This is the rear wheel's rim on a 1.1 kg radio-controlled car. Zero is the inboard end of the drive hexagon; positive is outboard.
- Hexagon: 10 mm across flats, from 0 to 5.
- Axle: 4 mm, ending at 10.0, with an M2.5 thread from there in to 4.4. An M2.5 x 10 screw with a 6 mm washer holds the wheel.
- A fixed hub barrel ends at −0.2.
- Tyre: rubber, glued on, from −10.5 to 21.5. Its beads are 46.1 mm in bore outboard and 45.4 inboard, with a recess 2 mm wide and 49.2 mm across at the outer edge.
- Torque 0.13 N m, and 50 N knocks on the tread.
- Pupils take wheels on and off. We need 400 a year.

The tyre fixes the outside: a barrel of 46 mm, whose wall thins from 1.5 mm outboard to 0.8 mm at the inboard edge. A 49 mm lip at the outer face fills the tyre's recess, and the barrel tapers slightly inboard, so the tyre slides on from that side. Knocks and repeated fitting call for moulded glass-filled nylon.

Three spokes, 3 mm thick and at least 8.8 mm wide, carry the load near the outer face. A drafted hub, about 16 mm across, reaches back from them to the hexagon, whose socket is 4.2 mm deep. Beyond it a 4.15 mm bore centres the rim on the axle.

The screw seats at 15.0, which gives it 4.5 mm of thread in the axle. Solid, the hub would be thick and would sink as it cools, so a deep well surrounds a slim boss under the screw. A 2.2 mm web joins boss and hub. Shallow chevrons mark the spokes.

The model, in CadQuery:

```python
"""Rear rim. z points outboard; the brief's zero, the hexagon's inboard end, is at z = 12.5."""

from math import cos, dist, radians, tan
import cadquery as cq

DRAFT = 0.7
FRONT, REAR = -1, 1
TYRE_W = {FRONT: 28, REAR: 32}
WHEEL_FACE = {FRONT: 28, REAR: 34}
SCREW_SEAT = {FRONT: 23.5, REAR: 27.5}
SPOKE_CLOCK = {FRONT: -32, REAR: -12}  # degrees from +x to the first spoke
RIM_IN, RIM_OUT, RIM_LIP, RIM_TAPER = 21.5, 23, 24.5, 0.35
HEX_AF, HEX_FROM, HEX_TO = 10, 12.5, 17.5
AXLE_D = 4
AXLE_END = 22.5


def turned(profile):
    """Revolves (radius, place along the axis) points about the z axis."""
    return cq.Workplane("XZ").polyline(profile).close().revolve(360, (0, 0, 0), (0, 1, 0))


def rod(d, start, end, draft):
    """A round boss or hole between two points; it narrows toward its end."""
    length = dist(start, end)
    return cq.Solid.makeCone(d / 2, d / 2 - length * tan(radians(draft)), length,
                             cq.Vector(*start), cq.Vector(*end) - cq.Vector(*start))


def make_rim(end):
    face, seat = WHEEL_FACE[end], SCREW_SEAT[end]
    back, under, top = face - TYRE_W[end], face - 3.3, face - 0.3
    rim = turned([(RIM_IN + RIM_TAPER, back), (RIM_OUT - RIM_TAPER, back), (RIM_OUT, face - 2), (RIM_LIP, face - 2),
                  (RIM_LIP - 0.05, face - 0.5), (RIM_LIP - 0.6, face), (RIM_IN + 0.4, face), (RIM_IN + 0.05, top),
                  (RIM_IN, face - 2)])

    # Three spokes with hollow flanks and a row of chevrons on each
    flanks = (
        cq.Workplane("XY", origin=(0, 0, under))
        .polarArray(9.3 + 27, SPOKE_CLOCK[end] + 60, 360, 3)
        .circle(27)
        .extrude(top - under)
    )
    spokes = cq.Workplane("XY", origin=(0, 0, under)).circle(RIM_IN + 0.5).extrude(top - under).cut(flanks)
    rim = rim.union(spokes)

    chevrons = cq.Workplane("XY", origin=(0, 0, top - 0.9))
    for r, half in ((9, 3.6), (12, 2.8), (15, 2.2), (18, 1.8)):
        chevrons = chevrons.polyline([(r - 0.7, half), (r + 0.5, half), (r + 1.4, 0), (r + 0.5, -half),
                                      (r - 0.7, -half), (r + 0.1, 0)]).close()
    chevrons = chevrons.extrude(0.9)
    for k in range(3):
        rim = rim.cut(chevrons.rotate((0, 0, 0), (0, 0, 1), SPOKE_CLOCK[end] + 120 * k))

    # Hub: a well round the screw's boss outside, the hexagon socket inside
    well = turned([(0, top), (6.5, top), (6.1, HEX_TO + 2.2), (3.6, HEX_TO + 2.2), (3.45, seat), (0, seat)])
    socket = (
        cq.Workplane("XY", origin=(0, 0, HEX_FROM + 0.8))
        .polygon(6, (HEX_AF + 0.2) / cos(radians(30)))
        .extrude(HEX_TO - HEX_FROM - 0.8, taper=DRAFT)
    )
    return (
        rim.union(rod(16.2, (0, 0, under), (0, 0, HEX_FROM + 0.8), DRAFT))
        .cut(well)
        .cut(socket)
        .cut(rod(AXLE_D + 0.15, (0, 0, HEX_TO), (0, 0, AXLE_END + 0.2), DRAFT))
        .cut(rod(2.9, (0, 0, AXLE_END), (0, 0, seat), DRAFT))
    )


result = make_rim(REAR)
```
